- 200 a year, one in each pneumatic gripper: the plate that brings supply air into the manifold and ties it to the wrist.
- Datum: the wrist's top face, on the tool axis; x points to one finger.
- Wrist: a 28 mm bore through a 4 mm deck. Four M4 × 10 screws come up at radius 21, on the x and y axes, over 0.8 mm washers.
- Upper half: acetal, 54 mm across, joint at height 6. It has M3 threads at radius 21 on the diagonals, a 22 mm chamber recess and an O-ring groove from 29.3 to 34.7 mm diameter.
- Two 3 × 12 mm dowels at radius 21, at −22.5° and 157.5°, locate wrist, plate and upper half.
- Air: a G1/8 elbow from below, thread 6 mm long, tightened to 7 N m.
- A 250 N sideways knock can come 35 mm above the datum.

The elbow decides the material. At 7 N m its thread pulls about 7 / (0.2 × 0.00973) = 3.6 kN, which a plastic thread would creep under. I turn the plate from 6061-T6, drill it on the mill and anodise it.

A 27.9 mm spigot, 3 mm deep, centres it in the wrist and lengthens the port to 7.5 mm, enough for the 6 mm stud. The top has a 1.5 mm deep recess, 22 mm across, for its half of the chamber. Outside that it stays flat for the O-ring.

M4 holes are tapped right through the 6 mm plate, so the screws engage 5.2 mm. The knock puts at most 250 × 35 / 42 = 210 N on one of them. M3 heads sink 3.5 mm into the underside, clear of the deck. The dowels are pressed into holes reamed 0.02 mm under, and stand 3 mm proud on both sides.

The part in build123d (millimetres):

```python
"""Manifold bottom. The G1/8 port and the lower half of the chamber; of metal, to bear the elbow's 7 N m"""

from build123d import *

LEAD_IN = 0.5
PILOT_PLAY = 0.1  # off the diameter of every pilot
MANIFOLD_D = 54
SPLIT_Z = 6
PLENUM_D, PLENUM_H = 22, 1.5  # one in each half: together they share the air out to the branches
SPIGOT_D, SPIGOT_H = 28, 3
SCREW_R = 21
HEAD_BORE_D, HEAD_BORE_H = 6, 3.5
DOWEL_D = 3
DOWEL_START = -22.5
DOWEL_PRESS = 0.02
M4 = 4
M3_CLEAR = 3.4
PORT_D = 9.73

rim, spigot, floor = MANIFOLD_D / 2, (SPIGOT_D - PILOT_PLAY) / 2, SPLIT_Z - PLENUM_H
with BuildPart() as bottom:
    with BuildSketch(Plane.XZ):
        Polygon((PORT_D / 2, -SPIGOT_H), (spigot - LEAD_IN, -SPIGOT_H), (spigot, LEAD_IN - SPIGOT_H), (spigot, 0), (rim, 0), (rim, SPLIT_Z - LEAD_IN), (rim - LEAD_IN, SPLIT_Z),
                (PLENUM_D / 2, SPLIT_Z), (PLENUM_D / 2, floor), (PORT_D / 2, floor), align=None)
    revolve(axis=Axis.Z)
    with Locations(Plane.XY.rotated((180, 0, 0))):
        with PolarLocations(SCREW_R, 4, 45):
            CounterBoreHole(M3_CLEAR / 2, HEAD_BORE_D / 2, HEAD_BORE_H)
    with PolarLocations(SCREW_R, 4):
        Hole(M4 / 2)
    with PolarLocations(SCREW_R, 2, DOWEL_START):
        Hole((DOWEL_D - DOWEL_PRESS) / 2)

result = bottom.part
```
